Inside a sample cartridge of 26.7 mm bore, a piston head on a hollow rod closes the space above the silica and lets solvent through its middle. Measured from the rod's 10 mm shoulder, the rod has an 8 mm land for 1.2 mm, a 6 x 1.2 mm O-ring in a 6.4 mm groove up to 3.2 mm, and then an M8 thread to 11 mm; round its lower end the head carries a PTFE cup seal, 5.2 mm high with a heel 2 mm thick and 21.85 mm inside, whose lip of 25.3 mm inside is spread by a 21.5 x 2 mm O-ring. Solvents such as dichloromethane push it up with 1,340 N at 24 bar, it slides by hand, and 1,000 a year are to be made.

Two seals have to stay put on a piece that is handled with every sample. I turn it from 316 stainless steel, which bears the solvents, and passivate it.

The upper part is 26 mm across and 7 mm high. It runs 0.35 mm clear of the cartridge, yet backs most of the cup seal's heel against the pressure. Below it a 21.9 mm nose, 6 mm long, has two ridges of 22.45 mm. The seal snaps over the first, which traps its heel; the second keeps the O-ring inside the lip. The O-ring's 2 mm cord has 1.7 mm of room there, so it presses the lip outwards.

The rod's O-ring enters an 8.2 mm bore by a 20 degree lead-in from 9 mm, so the edge doesn't cut it. The M8 thread follows, through to the lower face. Pressure pushes the head onto the rod's shoulder, not off the thread: 1,340 N on 14.9 mm² is 90 N/mm².

CAD program (CadQuery, mm):

```python
"""Plunger head."""

from math import radians, tan
import cadquery as cq

PISTON_D = 26
PISTON_H = 7
GLAND = (8.2, 3.3)
GLAND_MOUTH = 9
GLAND_ANGLE = 20
CUP_WALL, CUP_HEEL, CUP_RING, CUP_H, CUP_NOSE = 2.4, 2, 3.6, 5.2, 6  # the cup seal's wall, heel, O-ring centre and height, and the nose's length
CARTRIDGE_BORE = 26.7  # of a 25 g cartridge, as of a 60 mL syringe


def turned(profile):
    """Revolves a list of (diameter, z) about the z axis."""
    points = [(0, profile[0][1]), *[(d / 2, z) for d, z in profile], (0, profile[-1][1])]
    return cq.Workplane("XZ").polyline(points).close().revolve(360, (0, 0), (0, 1))


def cup_seat(bore, z):
    """The profile of a piston's nose from its shoulder at z: one ridge keeps the cup seal, the next its O-ring."""
    d = bore - 2 * CUP_WALL
    return [
        (d, z),
        (d, z - CUP_HEEL),
        (d + 0.55, z - CUP_HEEL),
        (d + 0.55, z - CUP_RING + 1.3),
        (d, z - CUP_RING + 1.3),
        (d, z - CUP_RING - 1.3),
        (d + 0.55, z - CUP_RING - 1.3),
        (d + 0.55, z - CUP_H),
        (d - 0.6, z - CUP_NOSE),
    ]


def gland():
    """The bore for the rod's O-ring, and its lead-in."""
    d, depth = GLAND
    lead = (GLAND_MOUTH - d) / 2 / tan(radians(GLAND_ANGLE))
    return turned([(GLAND_MOUTH, 0), (d, -lead), (d, -depth)])


result = (
    turned([(PISTON_D - 2, 0), (PISTON_D, -1), (PISTON_D, -PISTON_H), *cup_seat(CARTRIDGE_BORE, -PISTON_H)])
    .faces(">Z")
    .workplane(origin=(0, 0, 0))
    .hole(8)
    .cut(gland())
)
```
